At the tip of each spraying-drone arm, a part must close the motor clamp, hold a position lamp and offer a mount for a spare spray nozzle. Measured from the clamp's outer end face, the clamp's 30.06 mm bore is free for 8 mm inward, with a level 3.2 mm side hole 3.5 mm in, on the left looking outward, and its outside is 36 mm. The lamp is a 27.5 mm disc board, 1.6 mm thick, with a socket on its back for a lead from inside the arm, covered by a lens with a 27.9 mm spigot 2.9 mm long; the nozzle mount has an M6 stud 6 mm long and points straight down, 5.5 mm outboard. It lives in spray and vibration, and 480 are made a year.

Nearly everything here shares one axis, so the holder is turned from 6061-T6 bar, with two threads added from the side.

A 29.9 mm spigot, 7 mm long, enters the clamp, and the 36 mm body forms a shoulder that seats on the end face and continues the clamp's outline. An M3 thread 3.5 mm behind the shoulder lines up with the clamp's side hole, so one screw stops the holder from turning or working out.

The front has a 28 mm recess 4.5 mm deep. That is the board's 1.6 mm plus the lens spigot's 2.9 mm, so the lens also covers the board's edge. Behind it a 20 mm bore leaves room for the socket and lead, and a ledge 4 mm wide for the board.

The same bore leaves a wall 8 mm thick in the body. The M6 stud gets its full 6 mm of thread there without reaching the lead.

The model, in build123d:

```python
"""Lamp holder. x runs outward along the arm from the motor's axis, and z up; the clamp's outer end face is at x = 36."""

from build123d import *

BOND = 0.1  # the spigot is this much smaller than the arm's 30 mm tube, on the diameter
ARM_D = 30
POD_X = (-62, 36)
POD_RING_D = 36
TUBE_END = 28
HOLDER_SCREW = 32.5
LAMP_END = 51
LAMP_SEAT = 46.5
LAMP_SEAT_D = 28
LAMP_BORE = 20
BOSS_X = 41.5


def seat(point, out):
    """A place at point whose z axis runs along out."""
    return Location(Plane(point, z_dir=out))


DOWN = (0, 0, -1)
NORTH = (0, 1, 0)


def rod(start, heading, d, length, mode=Mode.ADD):
    with Locations(seat(start, heading)):
        Cylinder(d / 2, length, align=(Align.CENTER, Align.CENTER, Align.MIN), mode=mode)


def hole(start, heading, d, depth):
    rod(start, heading, d, depth, Mode.SUBTRACT)


def turned(*points, axis=Axis.Z, mode=Mode.ADD):
    """Revolves a half section, given as (diameter, position along the axis)."""
    corners = [(d / 2, 0, s) if axis == Axis.Z else (s, 0, d / 2) for d, s in points]
    revolve(Face(Wire.make_polygon(corners)), axis, mode=mode)


HOLDER_TURNED = [(LAMP_BORE, TUBE_END + 1), (ARM_D - 1, TUBE_END + 1), (ARM_D - BOND, TUBE_END + 1.5), (ARM_D - BOND, POD_X[1]), (POD_RING_D, POD_X[1]), (POD_RING_D, LAMP_END - 1),
                 (POD_RING_D - 2, LAMP_END), (LAMP_SEAT_D + 0.6, LAMP_END), (LAMP_SEAT_D, LAMP_END - 0.3), (LAMP_SEAT_D, LAMP_SEAT), (LAMP_BORE, LAMP_SEAT)]

with BuildPart() as holder:
    turned(*HOLDER_TURNED, axis=Axis.X)
    hole((BOSS_X, 0, 0), DOWN, 6, POD_RING_D)
    hole((HOLDER_SCREW, 0, 0), NORTH, 3, POD_RING_D)

result = holder.part
```
